Between a robot's neck pan drive and its 0.3 kg head sits a part that turns with the pan drive and carries the servo that nods the head; each drive gives up to 1.5 N m. Taking the nod axis as datum, that servo's two horns are 45 mm over their faces, with 8 mm pilots and eight M2.5 threads on a 16 mm circle; the pan drive ends in a 22 mm hub face 26.5 mm below, with a 7.96 mm spigot 2 mm high and four screw holes on the same size of circle. The servo's nose has a 14 mm radius, the head's cheeks are 43 mm wide over the servo and nod 60° down and 30° up, and the trunk's top plate lies 31 mm below the axis; 20 are needed a year, for indoor use.

Holding both horns keeps the head's weight from tilting one output bearing, so the part is a U. Aluminium 5052-H32, 2 mm thick, laser-cut and folded, is ample: 1.5 N m on four screws at 8 mm radius is 47 N each.

The legs are 45.4 mm apart inside, 0.2 mm a side over the horns, which also leaves 1.2 mm beside each of the head's cheeks. They are 34 mm wide and end in a full round about the axis, so nothing sticks out as the head nods.

The web lies on the hub with its top 24.5 mm below the axis, 10.5 mm under the servo's nose, which leaves room for the screw heads. All three faces have the same 8.1 mm pilot hole and ring of eight 2.7 mm holes. Slots are cut in the web and in both legs.

The part in OpenSCAD (millimetres):

```openscad
// Neck fork.

$fn = 96;
eps = 0.01;

SHEET = 2;
WALL = 2.5;
M25_CLEAR = 2.7;
PILOT_PLAY = 0.1;
FORK_PLAY = 0.2;  // a side
NECK_Z = 772;
SMALL_HORN_Z = 22.5;
SMALL_CASE_Z = 19.5;
SMALL_RING_R = 8;
SMALL_PILOT_D = 8;
FRAME_TOP = 741;
NECK_HUB = 4;
NECK_FORK_R = 17;
NECK_WINDOW_X = 14;
NECK_WINDOW = [5, 22];
PAN_Z = FRAME_TOP - WALL - SMALL_CASE_Z;
NECK_BASE = PAN_Z + SMALL_HORN_Z + NECK_HUB - NECK_Z;
HEAD_W = 100;

module window(x0, x1, y0, y1, r) {
    translate([x0 + r, y0 + r])
        offset(r = r)
            square([x1 - x0 - 2 * r, y1 - y0 - 2 * r]);
}

module small_horn_holes() {
    circle(d = SMALL_PILOT_D + PILOT_PLAY);
    for (a = [0 : 45 : 315])
        rotate(a)
            translate([SMALL_RING_R, 0])
                circle(d = M25_CLEAR);
}

// A U-shaped area, 2 * x wide, with its lower corners rounded to r.
module trough(x, base, top, r) {
    hull() {
        for (s = [-1, 1])
            translate([s * (x - r), base + r])
                circle(r);
        translate([-x, top - 1])
            square([2 * x, 1]);
    }
}

// A channel over both horns of a servo whose axis is x; its web's outer face is at z = base.
module horn_fork(horn_z, base, radius, bend = SHEET) {
    out = horn_z + FORK_PLAY + SHEET;
    intersection() {
        rotate([90, 0, 0])
            linear_extrude(2 * radius + 2, center = true)
                difference() {
                    trough(out, base, radius + 1, bend + SHEET);
                    trough(out - SHEET, base + SHEET, radius + 2, bend);
                }
        rotate([90, 0, 90])
            linear_extrude(2 * out + 2, center = true)
                difference() {
                    hull() {
                        circle(radius);
                        translate([-radius, base - 1])
                            square([2 * radius, 1]);
                    }
                    small_horn_holes();
                }
    }
}

module neck_fork() {
    difference() {
        horn_fork(SMALL_HORN_Z, NECK_BASE, NECK_FORK_R);

        translate([0, 0, NECK_BASE - eps])
            linear_extrude(SHEET + 2 * eps) {
                small_horn_holes();
                for (s = [-1, 1])
                    translate([s * NECK_WINDOW_X, 0])
                        window(-NECK_WINDOW[0] / 2, NECK_WINDOW[0] / 2,
                               -NECK_WINDOW[1] / 2, NECK_WINDOW[1] / 2, 1.5);
            }

        rotate([90, 0, 90])
            linear_extrude(HEAD_W, center = true)
                window(-11, 11, NECK_BASE + 8, -12.5, 2);
    }
}

neck_fork();
```
